Three upright shafts in a bag sealer each carry a gear above a plate and a wheel below it. One design serves all three: 4,500 a year.

Heights are from the plate's underside. Two 6201 bearings (12 mm bore, inner ring 18.4 across) with a spacer between them fill 0 to -26. The gear stands on the upper bearing, from 0 to 23, with a D-shaped 12 mm bore whose flat is 5 mm from the axis; a washer lies on top of it. The wheel has a 12 mm bore from -32 to -62 and an M5 set screw at -56.5.

The wheel is pushed sideways with up to 80 N at -42. The gear's teeth push sideways with up to 300 N at 18. The motor can put 4 Nm through the shaft, at 75 rpm. Gear, bearings and spacer must have no end play.

One screw can remove all the end play if the shaft has a single collar to pull against. I put that collar between bearing and wheel, from -26 to -32 and 17 mm across, so it touches only the inner ring. The top ends at 22.5, half a millimetre below the gear's face. An M5 screw in a 12 mm deep thread therefore clamps washer, gear, bearings and spacer onto the collar.

The rest is 12 mm throughout. A flat 5 mm from the axis drives the gear's D bore, and a second one at the lower end takes the wheel's set screw.

The gear's load acts 23 mm above the upper bearing's middle: 300 x 23 = 6,900 Nmm, over 170 mm³, is 41 MPa. The wheel's gives 10 MPa. Torque adds about 12 MPa of shear. C45 steel carries that easily. It is turned from both ends, tapped, milled for the flats and blackened.

The part in CadQuery (millimetres):

```python
"""Spindle."""

import cadquery as cq

SHAFT, FLAT = 12, 5  # the round shafts, and their flats from the axis
B6201 = (12, 32, 10)
GEAR_Z = 13
GEAR_W = 10
GEAR_TOP = GEAR_Z + GEAR_W
SPINDLE_SPACER = 6
SPINDLE_DEPTH = 2 * B6201[2] + SPINDLE_SPACER
SEAL_Z = -42
GUIDE_Z = -56.5


def turned(*profile):
    """A solid of revolution about z from (diameter, z) corners."""
    points = [(d / 2, z) for d, z in profile]
    return cq.Workplane("XZ").polyline(points).close().revolve(360, (0, 0, 0), (0, 1, 0))


PITCH = {3: 0.5, 4: 0.7, 5: 0.8, 6: 1, 8: 1.25}


def tapped(d, depth):
    """A blind thread below z = 0, drilled three pitches deeper."""
    core, floor = d - PITCH[d], depth + 3 * PITCH[d]
    return turned((0, 0), (d, 0), (d, -depth), (core, -depth), (core, -floor), (0, -floor - 0.3 * core))


def flat(z0, z1, at=FLAT):
    """What is milled off a shaft for a set screw or a D bore."""
    return cq.Workplane("XY", origin=(at, -10, z0)).box(5, 20, z1 - z0, centered=False)


collar, end, top = SEAL_Z + 10, SEAL_Z - 20, GEAR_TOP - 0.5  # the screw clamps gear, bearings and spacer on the collar
result = (
    turned((0, end), (SHAFT - 1, end), (SHAFT, end + 0.5), (SHAFT, collar), (17, collar), (17, -SPINDLE_DEPTH),
           (SHAFT, -SPINDLE_DEPTH), (SHAFT, top - 0.5), (SHAFT - 1, top), (0, top))
    .cut(flat(-0.5, top))
    .cut(flat(end, GUIDE_Z + 5))
    .cut(tapped(5, 12).translate((0, 0, top)))
)
```
